- Mount for a camera inside a closed tubular housing on a robot. The camera and its mount slide in together from the front, where no hand can reach behind them to hold a nut.
- Datum: the camera's optical axis, at the middle of its four mounting holes.
- Camera: up to 0.42 kg, 54 mm wide, its flat base 31 mm below the axis. M3 threads 15 mm to either side and 25 mm fore and aft.
- Housing: one flat wall, 6 mm thick, its inner face 54 mm to the side. M4 screws come through it from outside, 16 mm below the axis and 28.5 mm fore and aft.
- Other ribs start 43 mm below the axis.
- Jolts of 3 g; dry inside.
- 240 a year, two in each robot.

One face under the camera and one against the wall make an angle, so this is a single bend in 2 mm 5052 sheet, laser cut first.

The shelf lies under the camera's base, from the wall to 24 mm past the axis, and is 84 mm long. Its underside is 33 mm below the axis, which leaves 10 mm to the ribs. Four 3.4 mm holes take the camera's screws.

The upright leg is 26 mm high and lies flat on the housing's wall. Its two 5.4 mm holes are sized for M4 clinch nuts. With those pressed in, the outside screws find their threads without a hand inside.

At 3 g the camera weighs 12.4 N. Acting 54 mm from the wall it gives 670 N mm, and the 84 × 2 mm section sees 12 MPa. The part is tumbled to break its edges and stays uncoated, since the housing is dry.

CAD program (build123d, mm):

```python
"""Cradle. Carries a camera from the pod's outer flank; here the pod's axis is Y, and Z is up."""

from math import radians, tan
from build123d import *

CLEAR = {3: 3.4, 4: 4.5, 5: 5.5, 6: 6.6}
CLINCH_HOLE = {3: 4.2, 4: 5.4, 5: 6.4, 6: 8.7}
SKIN, SEAM = 2, 0.3  # body sheet; what each edge of a welded seam stands back
TUBE_OUTLINE = (60, -34, 36, -72)
POD_FLANK = 6
CRADLE_SCREWS, CRADLE_Z, CAMERA_DROP = (55, 112), -16, 31
CAMERA_SCREWS = [(x, y) for x in (-15, 15) for y in (-25, 25)]
HIGH = (Align.CENTER, Align.CENTER, Align.MAX)


def level(z):
    return Plane.XY.offset(z)


def flank(x):
    """The face at x that looks along +x; its own axes are the piece's y and z."""
    return Plane.YZ.offset(x)


def holes(plane, points, d, depth):
    """Round holes, from the plane inward."""
    with Locations(plane), Locations(*points):
        Cylinder(d / 2, depth, align=HIGH, mode=Mode.SUBTRACT)


def edges_of(facet):
    return list(zip(facet, facet[1:] + facet[:1]))


def normal_of(facet):
    return sum((a.cross(b) for a, b in edges_of(facet)), Vector()).normalized()


def inset(corners, normal, setbacks):
    """A plane polygon with each edge moved inward by its own setback."""
    inward = [normal.cross(b - a).normalized() for a, b in edges_of(corners)]
    moved = []
    for k, corner in enumerate(corners):
        m, n, p, q = inward[k - 1], inward[k], setbacks[k - 1], setbacks[k]
        c = m.dot(n)
        moved.append(corner + m * ((p - c * q) / (1 - c * c)) + n * ((q - c * p) / (1 - c * c)))
    return moved


def folded(facets, outward, t=SKIN, lands=(), others=()):
    """Folded sheet, bent at a radius of t. facets: corners of the outer faces; each folds from the first one before it
    with which it shares an edge, and other shared edges are open seams. outward: the side on which the first is seen.
    Edges that lie in one of the planes 'lands' are cut back until the sheet stands on that plane.
    others: facets of the sheets that are welded to this one, corner to corner."""
    own, facets = len(facets), [[Vector(p) for p in facet] for facet in (*facets, *others)]
    if normal_of(facets[0]).dot(Vector(outward)) < 0:
        facets[0].reverse()
    folds = []
    for k, facet in enumerate(facets[1:], 1):
        j, a, b = next((j, a, b) for j in range(k) for a, b in edges_of(facets[j]) if a in facet and b in facet)
        if (a, b) in edges_of(facet):
            facet.reverse()
        if k < own:
            folds.append((j, k, a, b))
    normals = [normal_of(facet) for facet in facets]

    def angle(j, k, a, b):
        return normals[j].get_signed_angle(normals[k], b - a)

    def setback(j, a, b):
        for k, other in enumerate(facets):
            if (b, a) in edges_of(other):
                half = tan(radians(angle(j, k, a, b)) / 2)
                if any({j, k} == {p, q} for p, q, *_ in folds):
                    return 2 * t * half if half > 0 else -t * half
                return (SEAM if k < own else 0.02) + t * max(half, 0)
        for land in lands:
            if all(abs(land.to_local_coords(p).Z) < 1e-6 for p in (a, b)):
                return max(t * normals[j].dot(land.z_dir), 0) / normals[j].cross(b - a).normalized().dot(land.z_dir)
        return 0

    flats = [inset(f, normals[j], [setback(j, a, b) for a, b in edges_of(f)]) for j, f in enumerate(facets[:own])]
    with BuildPart() as sheet:
        for flat, normal in zip(flats, normals):
            extrude(Face(Wire.make_polygon(flat)), t, dir=-normal)
        for j, k, a, b in folds:
            way, turn = (b - a).normalized(), angle(j, k, a, b)
            p, q = edges_of(flats[j])[facets[j].index(a)]
            r, s = edges_of(flats[k])[facets[k].index(b)]
            start, end = p + way * max((s - p).dot(way), 0), q + way * min((r - q).dot(way), 0)
            section = Face(Wire.make_polygon([start, end, end - normals[j] * t, start - normals[j] * t]))
            centre = start - normals[j] * (2 * t if turn > 0 else -t)
            revolve(section, Axis(centre, way if turn > 0 else -way), abs(turn))
    return sheet.part


def channel(section, y0, y1):
    """Facets of a bent strip from y0 to y1, through the corners (x, z) of its outer face."""
    return [[(a[0], y0, a[1]), (b[0], y0, b[1]), (b[0], y1, b[1]), (a[0], y1, a[1])] for a, b in zip(section, section[1:])]


CRADLE_MID = sum(CRADLE_SCREWS) / 2

x, low, half = TUBE_OUTLINE[0] - POD_FLANK, -CAMERA_DROP - SKIN, 42
with BuildPart() as cradle:
    add(folded(channel([(-24, low), (x, low), (x, CRADLE_Z + 9)], -half, half), (0, 0, -1)))
    holes(level(-CAMERA_DROP), CAMERA_SCREWS, CLEAR[3], SKIN)
    holes(flank(x), [(s - CRADLE_MID, CRADLE_Z) for s in CRADLE_SCREWS], CLINCH_HOLE[4], SKIN)

result = cradle.part
```
